The operator of a transfer switch plugs a handle into the front of its mechanism, or pulls out a hasp there and padlocks it. This cover closes that front and guides both. Heights are from the shaft's axis, depths from the case's front face.
- Case: 37 wide, 98 high. Neighbouring covers are 8 mm deep at the upper and lower edges and 12 mm over the middle 74 mm.
- A 12 mm socket on the axis passes through and ends at 20 mm.
- The inserted handle's hub, 27 mm across, lies at 28 to 35 mm; its lever sweeps from 35 mm on. The hand pushes with up to 100 N.
- A feeler 2 mm thick stands 9.9 to 12.2 mm above the axis; the handle lifts it 1.4 mm.
- The hasp, 2 mm thick, slides out at heights -41 to -52.
- Screws of 2.9 mm: 14 left at 44.5, 12 right at -44.5.
- Legend strips, 35 x 7.5 mm, at ±32.
- 1,000 a year, indoors.

Collar, hollow cap and slots in one piece call for a moulding; PA6-GF30 V0 takes the hand's push and insulates. The cap has 2.5 mm walls and the neighbours' section, and is 36.8 mm wide.

A peg alone would let the handle tip, so a collar surrounds its hub. It rises 22 mm from the cover's face and ends at 34 mm, 1 mm behind the lever. Its bore is about 28 mm there, which leaves the 27 mm hub some 0.5 mm all round. At its foot the collar is 32.5 mm across, with a wall of about 2.4 mm.

Inside the collar, a 13 mm hole passes the socket and a slot 2.4 mm wide passes the feeler.

The hasp reaches 52 mm below the axis, but the case ends at 49 mm. A round tab therefore carries the cover down to 55 mm and closes round the hasp's slot.

The screws' heads sink into wells and bear 3.5 mm from the case. Grooves 0.6 mm deep take the legend strips.

The model, in build123d:

```python
"""Mechanism cover. With the collar that takes the handle, and the tab round the padlock hasp."""

import math
from build123d import *

DRAFT = 0.5
WALL = 2.5
INSIDE_R = 0.7
SWITCH_H = 98
CAP_H = 12
CAP_FLAT = 74
CAP_EDGE = 8
GROOVE_B, GROOVE_WIDE, GROOVE_DEEP = 32, 8, 0.6  # for legend strips
MECH = 37
CLEAR = 3.2
HASP_T = 2
SOCKET_D = 12
COLLAR_D = 32.5
COLLAR_BORE = 28
COLLAR_H = 22
MECH_SCREWS = [(-14, 44.5), (12, -44.5)]
MECH_SCREW_SEAT = 3.5
MECH_BOSS, MECH_SCREW_WELL = (3.9, 4.05), (2.9, 3.1)
HASP_NECK = (41, 46.3)
HASP_EYE = (52, 7, 194)
COLLAR_NOTCH, COLLAR_FLUTES, TAB_R, TAB_OUT = (2, 3), (2.8, 1.2, 8), 23, 6  # the flutes' pitch, width and length
PRY_SLOT, HASP_WINDOWS = (7, 10, 25.8), [(-3.2, 3.2, -47.5, -41.5), (-3.2, 3.2, -52.2, -48.7)]
UP = (Align.CENTER, Align.CENTER, Align.MIN)


def level(z):
    return Plane.XY.offset(z)


def inside_corners(part):
    """A moulding's sharp inside edges."""
    normals = {}
    for face in part.faces():
        for edge in face.edges():
            normals.setdefault(edge, []).append(face.normal_at(edge @ 0.5))
    return ShapeList(edge for edge, n in normals.items() if n[0].dot(n[-1]) < 0.97 and n[0].cross(n[-1]).dot(edge % 0.5) < 0)


def roots(part, floor):
    """Those at which walls, ribs and bosses rise from its floor."""
    return inside_corners(part).filter_by_position(Axis.Z, floor - 0.01, floor + 0.01)


def span(x0, x1, y0, y1, r=0):
    """A rectangle by its edges."""
    with BuildSketch() as s:
        with Locations(((x0 + x1) / 2, (y0 + y1) / 2)):
            Rectangle(abs(x1 - x0), abs(y1 - y0))
        if r:
            fillet(s.vertices(), r)
    return s.sketch


def outline(points):
    """A polygon that faces +z, whichever way its corners run."""
    area = sum(p[0] * q[1] - q[0] * p[1] for p, q in zip(points, points[1:] + points[:1]))
    with BuildSketch() as s:
        Polygon(*(points if area > 0 else points[::-1]), align=None)
    return s.sketch


def both_sides(half):
    """A line of corners, then its mirror image across x = 0 on the way back."""
    return half + [(-x, y) for x, y in half[::-1]]


def cap_edge(inset=0, ledge=0):
    """Half of the switch's front, from the edge to the flat band, as (distance from the shaft's axis, height over the cases)."""
    band = CAP_FLAT / 2 - inset / 2
    return [(SWITCH_H / 2 - inset, CAP_EDGE - inset), *[(band + 0.5, CAP_H - ledge - inset)] * (ledge > 0), (band, CAP_H - inset)]


def cap(long, inset=0, ledge=0):
    """The outside of a front cover, or with inset the room in it."""
    with BuildPart() as p:
        with BuildSketch():
            Rectangle(long - 0.2 - 2 * inset, SWITCH_H - 2 * inset)
        extrude(amount=CAP_H, taper=1)
        extrude(Plane.YZ * outline(both_sides([(SWITCH_H / 2 - inset, 0), *cap_edge(inset, ledge)])), long, both=True, mode=Mode.INTERSECT)
    return p.part


def legend_grooves():
    """Their section, as (distance from the shaft's axis, height over the cases)."""
    with BuildSketch() as s:
        with Locations((GROOVE_B, CAP_H), (-GROOVE_B, CAP_H)):
            Rectangle(GROOVE_WIDE, 2 * GROOVE_DEEP)
    return s.sketch


def mechanism_cap(inset=0):
    """A front cover with a round tab below, or with inset the room in it."""
    half = MECH / 2 - 0.3 - inset
    with BuildPart() as p:
        add(cap(MECH, inset))
        with BuildSketch():
            with Locations((0, TAB_R - TAB_OUT - SWITCH_H / 2)):
                Circle(TAB_R - inset)
            add(span(-half, half, -SWITCH_H, inset + 1 - CAP_FLAT / 2), mode=Mode.INTERSECT)
        extrude(amount=CAP_H - 0.5 - inset, taper=1)
    return p.part


def collar_radius(z):
    return COLLAR_D / 2 - z * math.tan(math.radians(DRAFT))


(notch, notch_deep), (pitch, flute, flute_l), beside_hasp = COLLAR_NOTCH, COLLAR_FLUTES, HASP_T / 2 + 0.2
with BuildPart() as p:
    add(mechanism_cap())
    add(mechanism_cap(WALL), mode=Mode.SUBTRACT)
    fillet(roots(p.part, CAP_H - WALL), INSIDE_R)
    with Locations(*MECH_SCREWS):
        Cone(*MECH_BOSS, CAP_H - 2, align=UP)
        Hole(CLEAR / 2)
    add(mechanism_cap(), mode=Mode.INTERSECT)
    with Locations((0, 0, CAP_H)):
        Cone(collar_radius(0), collar_radius(COLLAR_H), COLLAR_H, align=UP)
        Cone(COLLAR_BORE / 2 - 0.2, COLLAR_BORE / 2 + 0.05, COLLAR_H, align=UP, mode=Mode.SUBTRACT)
    fillet(roots(p.part, CAP_H), INSIDE_R)
    extrude(level(CAP_H + COLLAR_H) * span(0, COLLAR_D, -notch / 2, notch / 2), -notch_deep, mode=Mode.SUBTRACT)
    with BuildSketch(level(CAP_H + COLLAR_H)):
        with GridLocations(pitch, 0, 3, 1):
            Rectangle(flute, COLLAR_BORE + flute)
    extrude(amount=-flute_l, taper=DRAFT, mode=Mode.SUBTRACT)
    Hole(SOCKET_D / 2 + 0.5)
    extrude(Plane.YZ * legend_grooves(), MECH, both=True, mode=Mode.SUBTRACT)
    extrude(level(CAP_H) * span(*PRY_SLOT, GROOVE_B - GROOVE_WIDE / 2), -3 * GROOVE_DEEP, mode=Mode.SUBTRACT)  # to lever a strip out
    with Locations(*[(a, b, MECH_SCREW_SEAT) for a, b in MECH_SCREWS]):
        Cone(*MECH_SCREW_WELL, CAP_H, align=UP, mode=Mode.SUBTRACT)
    for window in [(-beside_hasp, beside_hasp, -HASP_EYE[0] - 0.2, 0.2 - HASP_NECK[0]), *HASP_WINDOWS]:
        extrude(level(CAP_H) * span(*window), -2 * WALL, mode=Mode.SUBTRACT)
    extrude(level(CAP_H + 1) * span(-beside_hasp, beside_hasp, 0, COLLAR_BORE / 2 - 0.25), -2 * WALL, mode=Mode.SUBTRACT)

result = p.part
```
